This is the shell of a robot arm's largest joint. Datum: where the joint axis z and the side port's axis x cross.

- Gear unit Ø142, entering at z −81 and seated at z −21.5; twelve M5 screws on Ø132, the first at 15°.
- Slide ring of PTFE, 1.5 mm square, round the gear's mouth on a Ø148 seat that ends at z −79.5; the rubber band over the seam presses it there.
- Stator Ø115, from z −13.5 to 11.5, entering from the other end; a 7 mm lug at x 58.5 clocks it.
- Three M3 posts at radius 67 (60°, 180°, 300°), standing at z 11.5; a 6 mm brake pin slides at radius 62.5, 120°.
- Cap on a plane at z 54.5 on the axis, rising 20.5° toward the port; six M3 screws at radius 68, every 60° from 30°.
- Port: the next link meets it at x 88.5, on a Ø80 pilot and four 5 mm dowels at radius 48 (0°, 90°, 180°, 300°, from +z toward −y). A clamp grips a Ø129 rim with a 15° back and a Ø120 neck.
- 330 Nm in bending or torsion; coolant mist; 8,000 a year.

Two crossing barrels with steps inside can't be drawn off a metal core, so the housing is cast in a metal die round a sand core with a print at each of the three mouths. A356 fills such walls well.

The gear sets the outside: Ø142 plus two walls of 4.5 mm is Ø151, and the branch has the same diameter. At 330 Nm the plain wall sees 330,000 / (π × 73.25² × 4.5) = 4.4 MPa, so strength asks for no more. The barrels blend with a 5 mm radius at the throat and 30 mm at the sides.

Between the gear's seat and the posts stands one thick inner ring. It takes the gear's threads from below and the posts and brake pin from above. A ledge 1.2 mm wide stops the stator.

Seats and port flange are cast with 1 mm of stock and machined. The twelve gear threads are 10.5 mm deep.

The part in CadQuery (millimetres):

```python
"""Large housing."""

import math
import cadquery as cq

PITCH = {3: 0.5, 5: 0.8}
STUD = 6  # male end of an M3 standoff
LEAD_IN = 0.5
EDGE = 0.3
SLIP = 0.02  # this and BOND on the radius, added to the hole
BOND = 0.03
STOCK = 1
CAP_SCREW_IN = 7.5  # from the outside
CAP_SCREW_GRIP = 5.5
SLIDE_RING = 1.5  # square section
VEE_ANGLE = 15
VEE_TIP = 2.5
NECK_ROOT = 1.25  # radius in the groove behind a cast flange
ONE_WAY = (0, 90, 180, 300)  # the dowels of a clamped seam fit in one position only
STATOR_LEDGE, STATOR_LUG = 1.2, 2.5  # the shoulder under the stator, and how deep the lug that clocks it lies in the deck
GEAR_SCREWS = 12
SPOT_D, SPOT_DEPTH = 7, 0.5
COIL_TOP = 6
PIN_D, PIN_HEAD_T, PIN_TOP, PIN_SPOT = 6, 3, 7.5, 8.5  # brake pin, drawn released
CORE_PRINT = 15
BLEND_STEPS = 30
SEWING_SCALE = 0.001  # faces are sewn at this scale, which widens the sewing tolerance to a micron

r, out, band, port, crotch, flank = 151 / 2, 81, 13, 82, 5, 30
rim, rim_slope, crown = 54.5, 20.5, 88.5
cap_screws = (30, 90, 150, 210, 270, 330)
wall, web, neck_r, vee_r, pilot_r = 4.5, 9, 60, 64.5, 40
dowel_d, dowel_r = 5, 48
gear_d, gear_pcd, gear_screw = 142, 132, (5, 45)
seat, ring_w, race_w, hat_t, rear_t = -72, 14, 27, 3.5, 6
motor_d, stack, coil = 115, 25, 6.5
posts, brake_at, pin_long = (60, 180, 300), 120, 23

reach = band / 2  # of a male flange, from the band's edge to the mating face
ring_top = seat + ring_w
shoulder = ring_top + race_w + hat_t + rear_t
stack_low = shoulder + 1.5 + coil
deck = stack_low + stack + coil - COIL_TOP
pin_r = motor_d / 2 + 5
post_r = r - wall - 4  # the standoffs' corners clear the star by 1.5 or more, however they are turned
cap_screw_r = r - CAP_SCREW_IN
port_top = port + reach

ALONG_PORT = cq.Plane(origin=(0, 0, 0), xDir=(0, 0, -1), normal=(0, -1, 0))  # a half section whose axis is x


def tan(degrees):
    return math.tan(math.radians(degrees))


def radial(r, degrees, z=0):
    return r * math.cos(math.radians(degrees)), r * math.sin(math.radians(degrees)), z


def spaced(count, start=0):
    return [start + k * 360 / count for k in range(count)]


def above_rim(z):
    """All that lies above a plane through the axis at height z that rises toward the side port."""
    slope = tan(rim_slope)
    plane = cq.Plane(origin=(0, 0, z), xDir=(1, 0, slope), normal=(-slope, 0, 1))
    return cq.Workplane(plane).rect(400, 400).extrude(200)


def turned(corners, plane="XZ"):
    """A round piece from the corners (r, z) of its half section."""
    return cq.Workplane(plane).polyline(corners).close().revolve(360, (0, 0), (0, 1))


def drilled(points, d, depth, above=0.0):
    """Holes at the points, flat at the bottom."""
    return (
        cq.Workplane("XY", origin=(0, 0, -depth))
        .pushPoints(points)
        .cylinder(depth + above, d / 2, centered=(True, True, False))
    )


def tapped(points, d, depth):
    """Blind threads at the points, drilled three pitches deeper."""
    return drilled(points, d, depth).union(drilled(points, d - PITCH[d], depth + 3 * PITCH[d]))


def blend(r, crotch, flank, side, s):
    """A quarter of the blend between barrel and branch: arcs that widen from the throat to the side."""
    rows = []
    for k in range(BLEND_STEPS + 1):
        w, v, _ = radial(r, 90 * k / BLEND_STEPS)
        end = flank + (r + crotch - flank) * w / r
        row = []
        for n in range(BLEND_STEPS + 1):
            across, along, _ = radial(end - w, 90 * n / BLEND_STEPS)
            row.append(cq.Vector(end - across, side * v, s * (end - along)))
        rows.append(row)
    return cq.Face.makeSplineApprox(rows, tol=1e-4, minDeg=3, maxDeg=8)


def tee(r, low, high, reach, crotch, flank):
    """A barrel along z with a branch of the same diameter along x. The blend between them has the radius crotch at the throat, and flank at the sides."""
    far = r + 1
    toe = flank + (r + crotch - flank) * far / r
    barrel = (
        cq.Workplane("XY", origin=(0, 0, low))
        .circle(r)
        .extrude(high - low)
        .cut(
            cq.Workplane("XZ")
            .polyline([(0, -flank), (far, -toe), (far, toe), (0, flank)])
            .close()
            .extrude(far, both=True)
        )
    )
    branch = (
        cq.Workplane("YZ")
        .circle(r)
        .extrude(reach)
        .cut(
            cq.Workplane("XZ")
            .polyline([(flank, 0), (toe, far), (-1, far), (-1, -far), (toe, -far)])
            .close()
            .extrude(far, both=True)
        )
    )
    skin = barrel.faces("%CYLINDER or |Z").vals() + branch.faces("%CYLINDER or |X").vals()
    middle = flank * (1 - math.sqrt(0.5))
    for side in (-1, 1):
        for s in (-1, 1):
            skin.append(blend(r, crotch, flank, side, s))
        outline = (
            cq.Workplane("XZ", origin=(0, side * r, 0))
            .moveTo(0, -flank)
            .lineTo(0, flank)
            .threePointArc((middle, middle), (flank, 0))
            .threePointArc((middle, -middle), (0, -flank))
            .wire()
        )
        skin.append(cq.Face.makeFromWires(outline.val()))
    shell = cq.Shell.makeShell([face.scale(SEWING_SCALE) for face in skin]).scale(1 / SEWING_SCALE)
    return cq.Workplane(obj=cq.Solid.makeSolid(shell).fix())


def rim_height(r, angle):
    return rim + radial(r, angle)[0] * tan(rim_slope)


# Where the cap's posts stand in the housing's lugs.
cap_seats = [radial(cap_screw_r, a, rim_height(cap_screw_r, a) - 2) for a in cap_screws]


def housing_skin():
    # the female flange as it is cast
    stub = [(0, port), (vee_r + STOCK, port), (vee_r + STOCK, port_top + STOCK), (0, port_top + STOCK)]
    return (
        tee(r, -out - STOCK, crown + 10, port + STOCK, crotch, flank)
        .cut(above_rim(rim + STOCK))
        .union(turned(stub, ALONG_PORT))
    )


def housing_core():
    """The room inside a housing as it is cast, with a print at each of its three mouths."""
    low, gear, stator = -out - CORE_PRINT, gear_d / 2 - STOCK, motor_d / 2 - STOCK
    seats = turned([
        (gear, low - 1), (gear, shoulder - STOCK),
        (stator - STATOR_LEDGE, shoulder - STOCK), (stator - STATOR_LEDGE, stack_low),
        (stator, deck), (r - 0.5, deck), (r - 0.5, low - 1),
    ])
    # what the core leaves standing behind a female flange
    bore, back = pilot_r - STOCK, port - web
    lip = turned([
        (bore, port - 0.5), (dowel_r + 3, port - 0.5), (neck_r - 3, back),
        (r + 1, back), (r + 1, port + 40), (bore, port + 40),
    ], ALONG_PORT)
    # lugs for the cap's screws
    lugs = drilled(cap_seats, 9.2, 11, above=9).cut(above_rim(rim + STOCK))
    return (
        tee(r - wall, low, crown + 10, port_top + CORE_PRINT, crotch + wall, flank)
        .cut(seats)
        .cut(lip)
        .cut(lugs)
    )


housing = housing_skin().cut(housing_core()).cut(above_rim(rim))

# Seats of gear unit and stator, from the output end up; the stator comes from the cap's side and stops on its ledge.
below, mouth = -out - 2 * STOCK, -out + EDGE
gear, stator, ledge = gear_d / 2, motor_d / 2 + BOND, motor_d / 2 - STATOR_LEDGE
housing = housing.cut(turned([
    (0, below), (r + 1, below),
    (r + 1, -out + SLIDE_RING), (r - SLIDE_RING, -out + SLIDE_RING), (r - SLIDE_RING, mouth),
    (gear + LEAD_IN, mouth), (gear, mouth + LEAD_IN), (gear, shoulder),
    (ledge + LEAD_IN, shoulder), (ledge, shoulder + LEAD_IN), (ledge, stack_low),
    (stator, stack_low), (stator, deck - 1.5), (stator + 0.6, deck + 1), (0, deck + 1),
]))

# What the lathe takes off a cast female flange.
vee_root = port_top - VEE_TIP - (vee_r - neck_r) * tan(VEE_ANGLE)
leg = NECK_ROOT / tan((90 + VEE_ANGLE) / 2)
leg_r, leg_z, _ = radial(leg, VEE_ANGLE)
port_cut = (
    cq.Workplane(ALONG_PORT)
    .moveTo(r + 1, port)
    .lineTo(neck_r + NECK_ROOT, port)
    .tangentArcPoint((neck_r, port + NECK_ROOT), relative=False)
    .lineTo(neck_r, vee_root - leg)
    .tangentArcPoint((neck_r + leg_r, vee_root + leg_z), relative=False)
    .lineTo(vee_r, port_top - VEE_TIP)
    .lineTo(vee_r, port_top - EDGE)
    .lineTo(vee_r - EDGE, port_top)
    .lineTo(pilot_r + LEAD_IN, port_top)
    .lineTo(pilot_r, port_top - LEAD_IN)
    .lineTo(pilot_r, port - 1)
    .lineTo(0, port - 1)
    .lineTo(0, port_top + 2 * STOCK)
    .lineTo(r + 1, port_top + 2 * STOCK)
    .close()
    .revolve(360, (0, 0), (0, 1))
)
housing = housing.cut(port_cut)

# gear screws, from the shoulder upward
gear_thread_depth = gear_screw[1] - (shoulder - ring_top - 0.5) + 1.5
gear_points = [radial(gear_pcd / 2, a)[:2] for a in spaced(GEAR_SCREWS, 15)]
thread, pitch = gear_screw[0], PITCH[gear_screw[0]]
for d, depth in ((thread, gear_thread_depth), (thread - pitch, gear_thread_depth + 3 * pitch)):
    housing = housing.cut(
        cq.Workplane("XY", origin=(0, 0, shoulder)).pushPoints(gear_points).circle(d / 2).extrude(depth)
    )

# standoffs
post_points = [radial(post_r, a, deck - SPOT_DEPTH) for a in posts]
housing = housing.cut(drilled(post_points, SPOT_D, 0, above=1)).cut(tapped(post_points, 3, STUD + 1))

# brake pin, in a hole that ends in the drill's point
pin_bore = pin_long + PIN_HEAD_T - PIN_TOP + 1.5
pin_hole = (
    cq.Workplane("XZ", origin=radial(pin_r, brake_at, deck - SPOT_DEPTH))
    .polyline([
        (0, -pin_bore - 0.28 * PIN_D), (0.1, -pin_bore - 0.28 * PIN_D),
        (PIN_D / 2 - 0.1, -pin_bore), (PIN_D / 2, -pin_bore),
        (PIN_D / 2, -EDGE), (PIN_D / 2 + EDGE, 0),
        (PIN_SPOT / 2, 0), (PIN_SPOT / 2, 1), (0, 1),
    ])
    .close()
    .revolve(360, (0, 0), (0, 1))
)
housing = housing.cut(pin_hole)

stator_lug = (motor_d / 2 + 1, 0, deck - STATOR_LUG)
housing = housing.cut(drilled([stator_lug], SPOT_D, 0, above=STATOR_LUG + 1))

housing = housing.cut(drilled(cap_seats, SPOT_D, 0, above=5)).cut(tapped(cap_seats, 3, CAP_SCREW_GRIP + 1))

# A seam's frame on the side port: z out of the port, x along the joint's axis.
port_frame = cq.Plane(origin=(port_top, 0, 0), xDir=(0, 0, 1), normal=(1, 0, 0))
dowel_holes = (
    cq.Workplane(port_frame)
    .pushPoints([radial(dowel_r, a)[:2] for a in ONE_WAY])
    .circle(dowel_d / 2 + SLIP)
    .extrude(-(reach + 1))
)
housing = housing.cut(dowel_holes)

result = housing
```
